A sliding lid, 391 mm wide, passes over the top of this wall whenever a clear acrylic reptile box is opened. Taking the wall's foot on the floor plate as datum, the lid's underside runs at 128.3 mm; side walls 392 mm apart close the ends. The wall carries up to 14 N from the lid when it is pulled well out, and up to 100 N from a hand leaning on the shut lid. A stiffening ledge, 364.8 mm long and 3.8 to 4.2 mm thick, joins the inner face close under the lid but must never stand above the wall's top. Damp soil lies up to 50 mm deep behind the wall. Openings for air total at least 300 mm², each at most 4.5 mm wide and none below 80 mm. We need 2,000 a year.

The top edge is a bearing, so the wall is exactly 128.3 mm high and its edge is left plain for the lid to slide on.

The ledge goes into a rebate 1 mm deep and 4.3 mm high, open at the top. Resting on the rebate's lower flank, a 4 mm ledge ends 0.3 mm below the lid, and even a 4.2 mm one stays 0.1 mm clear. Along the rebate the top edge is still 3 mm thick. A hand's 100 N over 100 mm of it presses with only 0.3 MPa.

I use 4 mm clear extruded acrylic, which shows the animal and welds to the floor and sides with solvent. The laser cuts thirty 4 mm vents, 377 mm² in all, and then the outline; a router cuts the rebate. Laser-cut edges of extruded acrylic craze when solvent touches them, so the cut wall is annealed at 70 to 80 °C for two hours and cooled slowly before it is welded. The vent rows, at 108 and 118 mm, stay well above the soil and leave 4 mm of solid sheet below the rebate.

CAD program (CadQuery, mm):

```python
"""Front wall, lying with its inner face up: its foot is on the X axis and its height runs along Y."""

import cadquery as cq

WIDTH = 400
HEIGHT = 145
SHEET = 4  # every made piece is cut from this extruded acrylic sheet, 3.8 to 4.2 thick (ISO 7823-2)
INNER_WIDTH = WIDTH - 2 * SHEET
FOOT_HEIGHT = 3
WALL_Z, TOP_Z = FOOT_HEIGHT + SHEET, FOOT_HEIGHT + HEIGHT
HOUSING, HOUSING_DEPTH, HOUSING_CORNER = 4.3, 1, 2  # takes the thickest sheet, and thick cement fills the rest
HEADROOM = 0.7  # 0.4 is left with the thickest lid and 0.1 of routing error
END_GAP = 0.6  # between each end of the ledge and the runner that carries the lid along that side wall
RUNNER_WIDTH = 14
HOUSED_X = INNER_WIDTH / 2 + HOUSING_DEPTH
LEDGE_LENGTH = 2 * (HOUSED_X - RUNNER_WIDTH - END_GAP)
PAD_Z = TOP_Z - SHEET
RAIL_Z = PAD_Z - SHEET
LID_Z = RAIL_Z - HEADROOM - SHEET
WALL_HEIGHT, FRONT_HEIGHT = TOP_Z - WALL_Z, LID_Z - WALL_Z
VENT, VENT_ROWS = 4, 2
VENT_DROP, VENT_ROW_PITCH = 23, 10
END_VENTS, END_PITCH = 15, 24.4


def wall_vents(count, pitch):
    """Vent centres in a wall, from the middle of its lower edge."""
    top_row = WALL_HEIGHT - VENT_DROP
    return [((i - (count - 1) / 2) * pitch, top_row - row * VENT_ROW_PITCH) for row in range(VENT_ROWS) for i in range(count)]


LOWER = FRONT_HEIGHT - HOUSING
FRONT_HOUSINGS = [(0, LOWER, LEDGE_LENGTH, HOUSING + HOUSING_CORNER)]  # open at the top
length = INNER_WIDTH
height = FRONT_HEIGHT
vents = wall_vents(END_VENTS, END_PITCH)
housings = FRONT_HOUSINGS

part = (
    cq.Workplane("XY")
    .box(length, height, SHEET, centered=(True, False, False))
    .faces(">Z")
    .workplane(origin=(0, 0, 0))
    .pushPoints(vents)
    .hole(VENT)
)

for x, low, strip, width in housings:
    housing = (
        cq.Workplane("XY", origin=(x, low, SHEET - HOUSING_DEPTH))
        .box(strip + 2 * HOUSING_CORNER, width, HOUSING_DEPTH, centered=(True, False, False))
        .edges("|Z and <Y")
        .fillet(HOUSING_CORNER)
    )
    part = part.cut(housing)

result = part
```
